Needed: the upper half of a clamp that ties a quadcopter's 34 mm spar tube to a block on its deck, 600 a year.

Measured from the tube's axis:
- The block below ends 0.5 mm under the axis; the two must not touch when tight.
- Two M4 cap screws, heads 7 mm across and 4 mm high, stand 22.5 mm to either side. Each pulls with 2,500 N when tightened; a hard landing adds no more than 1,200 N, which that preload covers.
- A plastic fuel tank arches over the clamp. Its tunnel is 64 mm wide and its roof 23 mm above the axis. The tank swells in petrol, so leave it air.
- Along the tube, 14 mm is free.

It lives outdoors and every gram flies.

With only 23 mm above the axis, and a tank that swells, the cap follows the tube as a thin arch instead of a block. It is milled from 6061-T6, 13 mm wide, then tumbled and anodised.

The arch is 3 mm thick over a 34.05 mm bore, so its top is at 20 mm and leaves 3 mm of air. A screw's 2,500 N pulls on 39 mm² of arch, 64 MPa. The ears, 56 mm over all, reach from 0.5 to 7 mm above the axis. The screw stands about 4 mm outside the middle of the arch's wall, so it bends the ear by 10 N m: 10,000/91.5 = 109 MPa, against a yield of 276. It also bends the thinner arch just above the ear; that is to be tested at full tightening.

The ears' underside stops 0.5 mm above the axis, which leaves a 1 mm gap between the halves, so the screws always grip the tube. Flat 7.5 mm seats are cut into the blends beside the arch, because the heads would otherwise ride up on them.

CAD program (build123d, mm):

```python
"""Root cap."""

from build123d import *

CLEAR = {2: 2.4, 3: 3.4, 4: 4.5, 5: 5.5, 6: 6.6}  # clearance holes
TUBE_Z = 350
CROSS_D = 34
CLAMP_PLAY, CLAMP_GAP = 0.05, 0.5  # on the diameter; each half stands this far off the split
ROOT_W = 13
ROOT_L = 56
ROOT_BOLT_Y = 22.5
ROOT_WALL = 3
ROOT_EAR = 7
ROOT_SEAT_D = 7.5
SADDLE_BLEND = 5.2
DECK_Z = 325
DECK_T = 2.5
DECK_TOP = DECK_Z + DECK_T
CUT = Mode.SUBTRACT


def plane_at(at, along):
    return Plane(origin=at, z_dir=along)


def rod(d, at, along, length):
    """A cylinder from a point along a direction."""
    return Solid.make_cylinder(d / 2, length, plane_at(at, along))


ROOT_H = TUBE_Z - DECK_TOP


def root_half(section):
    """Half of a clamp on the cross tube, from its outline across the tube."""
    with BuildPart() as p:
        with BuildSketch(Plane.YZ):
            add(section)
            Circle((CROSS_D + CLAMP_PLAY) / 2, mode=CUT)
            with Locations((0, CLAMP_GAP)):
                Rectangle(2 * ROOT_L, ROOT_L, align=(Align.CENTER, Align.MAX), mode=CUT)
        extrude(amount=ROOT_W / 2, both=True)
        for y in (-ROOT_BOLT_Y, ROOT_BOLT_Y):
            add(rod(CLEAR[4], (0, y, 0), (0, 0, 1), ROOT_H), mode=CUT)
    return p.part


with BuildSketch() as s:
    Circle(CROSS_D / 2 + ROOT_WALL)
    Rectangle(ROOT_L, 2 * ROOT_EAR)
    fillet([v for v in s.vertices() if abs(v.Y - ROOT_EAR) < 0.01 and abs(v.X) < ROOT_L / 2 - 1], SADDLE_BLEND)
with BuildPart() as p:
    add(root_half(s.sketch))
    for y in (-ROOT_BOLT_Y, ROOT_BOLT_Y):  # seats of the bolts' heads
        add(rod(ROOT_SEAT_D, (0, y, ROOT_EAR), (0, 0, 1), ROOT_H), mode=CUT)

result = p.part
```
